Mains and output boards stand 7 mm above the earthed steel floor of a power supply. A second barrier is wanted on the floor, in case a long lead or a loose scrap bridges that gap.

- Datum: on the floor, at the middle of the case's width and level with its front face; x right, y back, mm.
- The flat floor runs from x −29 to 32.
- The mains board covers y 36 to 125, the output board y 126.5 to 252. An ear of the mains board, at x −29.5 to −21.5, runs forward to y 19 and carries only the fixing at y 23.
- The output board carries 12 V at 250 A. Its busbars' tabs stand out 1.9 mm below it, the last ones at y 234.75 to 240.75.
- The rear panel's flange lies on the floor from y 243 back.
- Standoffs 4.2 in diameter are already in place: at x ±25.5, y 120, 130.5, 211 and 234; at x 25.5, y 47; at x −25.5, y 23 and 98.
- An earth terminal occupies the floor up to y 32 and must touch bare metal.
- It must not feed a flame, and must stay put without fasteners.
- 20,000 a year.

Flame-retardant polycarbonate film, 0.4 mm thick and adhesive-backed, insulates while using little of the 7 mm gap. A steel-rule die cuts it in one stroke.

The sheet is 57 mm wide and runs from y 33 to 242. It starts 3 mm ahead of the mains board's main front edge and just behind the earth terminal; the ear further forward has nothing soldered to it. It ends 1 mm short of the rear panel's flange.

The busbars set that end. Their last tabs, at y 234.75 to 240.75, hang 5.1 mm above the earthed steel, and a scrap across that gap could short the 250 A output to the case. A sheet that stopped at y 229, ahead of the last pair of standoffs, would leave the steel below these tabs bare; this one runs 1.25 mm past them.

The ten standoffs within its length get notches 6 mm wide, 0.9 mm clear all round. They are open to the edge, because a closed 6 mm hole at x 25.5 would reach x 28.5 and leave no film outside it. Between the notches at y 120 and 130.5 a web of 4.5 mm remains, enough to peel and lay without tearing.

The model, in FreeCAD:

```python
"""Floor liner."""

import FreeCAD as App
import Part
from FreeCAD import Vector

FILM = 0.4
FILTER_Y = (36, 125)
POST_X = 25.5
FILTER_SCREW_Y = 120
OUTPUT_SCREW_Y = (130.5, 234)
FILTER_SPACERS, OUTPUT_SPACERS = [(-POST_X, 23), (POST_X, 47), (-POST_X, 98)], [(-POST_X, 211), (POST_X, 211)]
SPACERS = FILTER_SPACERS + OUTPUT_SPACERS


def posts(*rows):
    return [(x, y) for y in rows for x in (-POST_X, POST_X)]


STANDOFFS = SPACERS + posts(FILTER_SCREW_Y, *OUTPUT_SCREW_Y)


def span(x0, x1, y0, y1, thick, radius):
    """A rounded sheet between limits."""
    sheet = Part.makeBox(abs(x1 - x0), abs(y1 - y0), thick, Vector(min(x0, x1), min(y0, y1), 0))
    upright = [e for e in sheet.Edges if abs(e.tangentAt(e.FirstParameter).z) > 0.99]
    return sheet.makeFillet(radius, upright)


def slot(x, y, length, width, thick):
    """A round-ended slot along X, centred on x, y."""
    r = width / 2
    d = length / 2 - r
    a, b = Vector(x - d, y - r, 0), Vector(x + d, y - r, 0)
    c, e = Vector(x + d, y + r, 0), Vector(x - d, y + r, 0)
    outline = Part.Wire([
        Part.LineSegment(a, b).toShape(),
        Part.Arc(b, Vector(x + d + r, y, 0), c).toShape(),
        Part.LineSegment(c, e).toShape(),
        Part.Arc(e, Vector(x - d - r, y, 0), a).toShape(),
    ])
    return Part.Face(outline).extrude(Vector(0, 0, thick))


slots = [slot(x + 2 * x / POST_X, y, 10, 6, FILM) for x, y in STANDOFFS]

# The rear end lies past the busbars' last tabs, and 1 mm short of the rear panel's flange
result = span(-28.5, 28.5, FILTER_Y[0] - 3, OUTPUT_SCREW_Y[1] + 8, FILM, 1).cut(slots)
Part.show(result)
```
